A hollow arm carries a burette's outlet over the flask. Distances run out from its root, heights from the instrument's lower edge, in mm.

- Holder: spigot 22.8 wide, heights 2.6 to 35.4, 18 long; two catches underneath, 20 out, 9 each side of centre.
- Selector lever: axis 15 out, socket 12.4, underside at 38.3. Its lug, 5 wide, 3 deep, within 7.9 radius, needs stops 90 degrees apart.
- Slide: 9.8 wide, heights 10.4 to 24.9, travel 70. Sprung barbs at its tail, 11.6 across, start 42 out and must stop it.
- Two foam pads, 12 x 8 x 2, grip the slide's sides.
- A 4 mm hose climbs out through the top, 52 to 58 out.
- A 3.2 peg hangs from the slide, 39 out when closed.
- Load: 10 N at the outlet, 215 out.
- Splashes, wiping. 10,000 a year.

A tapered box is stiff, hides the slide and comes off a single long core, so I mould the arm along its length in ASA with 2 mm walls. It is 136.5 mm long and narrows from 27 to 15 mm wide. A 10 N push down gives about 2,000 N mm at the lever's hole. Even if the top is ignored there, the stress is under 2 MPa.

The root slips over the holder with 0.1 mm of play, and two holes underneath take its catches. A raised pad ends 0.1 mm under the lever, with a quarter-round pocket whose ends stop the lug.

Near the nose, ribs 24.5 mm long support the slide from below and guide its sides with 0.05 mm of play. Their inner ends are 112 mm out, where the tail's barbs catch after 70 mm. The side walls near the nose squeeze each 2 mm pad to about 1.3 mm.

A slot in the top passes the hose, and a 4 mm slot underneath lets the peg travel.

The model, in CadQuery:

```python
"""Arm. It runs out toward -Y from its root at y = -34; z = 0 is the instrument's lower edge."""

import cadquery as cq

DRAFT = 0.7
ARM_ROOT, ARM_NOSE, ARM_WALL, ARM_TOP, ARM_HALF, ARM_TAPER = -34, -170.5, 2, 37.5, 13.5, 6
PLUG_Y = -49
SOCKET_D = 12.4
LEVER_H = 38.3
LEVER_R = 8.75
LUG = (5, 2.7)
CATCH_Y = -54
BAR_W = 9.8
BAR_LOW = 10.4
RIB_END = -146
REACH = 70
STRAP_Y = -73


def slab(x, y, z):
    """A box between three pairs of limits."""
    low, high = zip(*map(sorted, (x, y, z)))
    size = [b - a for a, b in zip(low, high)]
    return cq.Workplane("XY").box(*size, centered=False).translate(low)


def rib(x, z, root, tip):
    """A slab along y that tapers from its root to its tip."""
    (x0, x1), (z0, z1) = sorted(x), sorted(z)
    return (
        cq.Workplane("ZX", origin=((x0 + x1) / 2, root, (z0 + z1) / 2))
        .rect(z1 - z0, x1 - x0)
        .extrude(tip - root, taper=DRAFT)
    )


def arm_section(y, wall):
    """The arm's outline at y, wall inside its surface."""
    t = (ARM_ROOT - y) / (ARM_ROOT - ARM_NOSE)
    step = min(max((t - 0.12) / 0.38, 0), 1)
    half, r = ARM_HALF - ARM_TAPER * t - wall, 6 - 1.8 * t - wall
    low = 0.5 + 1.6 * t + 6.2 * (max(t - 0.25, 0) / 0.75) ** 1.7 + wall
    top = ARM_TOP - 2.1 * t - 8.4 * step ** 2 * (3 - 2 * step) - wall
    points = [(-half, low), (half, low), (half, top), (-half, top)]
    face = cq.Face.makeFromWires(cq.Wire.makePolygon(points, close=True))
    for height, radius in ((low, 2.5 - wall), (top, r)):
        face = face.fillet2D(radius, [v for v in face.Vertices() if abs(v.Y - height) < 1e-5])
    return face.outerWire().moved(cq.Location(cq.Plane.named("XZ", origin=(0, y, 0))))


def arm_body(wall):
    past = wall / 4
    return cq.Workplane(obj=cq.Solid.makeLoft(
        [arm_section(ARM_ROOT + past + (ARM_NOSE - ARM_ROOT - 2 * past) * k / 16, wall) for k in range(17)]
    ))


def arm_openings():
    """Cutters for the holes in the arm's top and in its underside."""
    lug = LUG[0] / 2 + 0.03
    socket = cq.Workplane("XY", origin=(0, PLUG_Y, 32.5)).circle((SOCKET_D + 0.5) / 2).extrude(60 - 32.5)
    stop = (
        cq.Workplane("XY", origin=(0, PLUG_Y, 33.5))
        .circle(LEVER_R - 0.75)
        .extrude(60 - 33.5)
        .intersect(slab((-9, lug), (PLUG_Y - lug, PLUG_Y + 9), (0, 60)))
    )
    strap = slab((-2, 2), (STRAP_Y - REACH - 2.5, STRAP_Y + 3), (-20, 8.5)).edges("|Z").fillet(1.9)
    hose = slab((-2.3, 2.3), (-97, -85.5), (25.5, 60.5)).edges("|Z").fillet(2.2)
    catches = [slab((s * 7.5, s * 10.35), (CATCH_Y - 3.3, CATCH_Y + 0.25), (-20, 3.5)) for s in (-1, 1)]
    return {"top": [socket, stop, hose], "bottom": [strap, *catches]}


collar = (
    cq.Workplane("XY", origin=(0, PLUG_Y, ARM_TOP - 2.5))
    .circle(LEVER_R + 0.6)
    .extrude(LEVER_H - 0.1 - (ARM_TOP - 2.5), taper=8)
)
part = arm_body(0).union(collar).cut(arm_body(ARM_WALL))

core = arm_body(ARM_WALL / 2)
for s in (-1, 1):  # ribs that carry and guide the slide
    side = rib((s * (BAR_W / 2 + 0.05), s * 12), (BAR_LOW + 0.6, BAR_LOW + 3.3), ARM_NOSE, RIB_END)
    floor = rib((s * 2.8, s * 4.6), (0, BAR_LOW), ARM_NOSE, RIB_END)
    part = part.union(side.intersect(core)).union(floor.intersect(core))

for cutters in arm_openings().values():
    for cutter in cutters:
        part = part.cut(cutter)

result = part
```
